Last gear in the drive of a teaching robot; it turns the wheel shaft. Heights are measured inward from the inner end of the shaft's outer bush.

- Meshes with a hardened 12-tooth pinion: module 0.5, 20°, shift +0.3, centres 12 mm apart. The pinion's teeth cover 0.2 to 3.2 mm.
- Ratio at this mesh 3:1.
- Sits on a knurled seat of 4.51 mm, against a 6 mm shoulder at 0.1 mm. It is fitted from the shaft's inner end and must not slip.
- Its outer face is the thrust face against the bush.
- Another wheel turns across its inner side and may come as near as 3.0 mm.
- Torque: 0.1 N m in normal running, 0.44 N m with the wheel stalled.
- Greased, in a closed box. 5,000 a year.

Three to one on 12 teeth means 36 teeth, shifted by −0.3 to suit the pinion. The gear is 2.8 mm wide, nearly all the room there is, and shares 2.7 mm with the pinion.

At stall the teeth carry 0.44 / 0.009 = 49 N, which gives about 950 MPa of contact pressure at the pitch point. Soft steel would pit, yet a hard bore would not let the knurl bite. So I turn and hob the gear from free-cutting 11SMnPb30, case-harden it, and grind the bore last, through the case into the soft core.

The bore is 4.5 mm, for a press fit on the knurl. Its 0.3 mm lead-in is on the outer face, which meets the knurl first. The disc stays plain: there is no room for a hub.

The model, in CadQuery:

```python
"""Output gear. z = 0 is its inner face, 2.9 mm inward from the bush's end; z points outward, toward the bush."""

from math import acos, cos, degrees, pi, radians, sin, tan
import cadquery as cq

LEAD_IN = 0.3  # at the bore's outer mouth


def polar(radius, angle, centre=(0, 0)):
    return centre[0] + radius * cos(radians(angle)), centre[1] + radius * sin(radians(angle))


MODULE, PRESSURE_ANGLE, SHIFT, BACKLASH = 0.5, 20, 0.3, 0.06
OUTPUT_TEETH = 36
OUTPUT_GEAR_FACE = 2.8
SEAT_D = 4.5


def gear_sketch(teeth, shift):
    """Involute teeth, the first on +x."""
    pitch_r, angle = MODULE * teeth / 2, radians(PRESSURE_ANGLE)
    base_r, tip_r, root_r = pitch_r * cos(angle), pitch_r + MODULE * (1 + shift), pitch_r - MODULE * (1.25 - shift)
    thickness = MODULE * (pi / 2 + 2 * shift * tan(angle)) - BACKLASH

    def half_angle(r):
        roll = acos(min(base_r / r, 1))
        return degrees(thickness / (2 * pitch_r) + tan(angle) - angle - tan(roll) + roll)

    radii = (root_r, (root_r + tip_r) / 2, tip_r)
    gear = cq.Workplane("XY")
    for k in range(teeth):
        middle = 360 * k / teeth
        rising, falling = ([polar(r, middle + side * half_angle(r)) for r in radii] for side in (-1, 1))
        gear = gear.lineTo(*rising[0]) if k else gear.moveTo(*rising[0])
        gear = (
            gear.threePointArc(rising[1], rising[2])
            .lineTo(*falling[2])
            .threePointArc(falling[1], falling[0])
        )
    return gear.close()


result = (
    gear_sketch(OUTPUT_TEETH, -SHIFT)
    .extrude(OUTPUT_GEAR_FACE)
    .faces(">Z")
    .workplane(origin=(0, 0, OUTPUT_GEAR_FACE))
    .cskHole(SEAT_D, SEAT_D + 2 * LEAD_IN, 90)
)
```
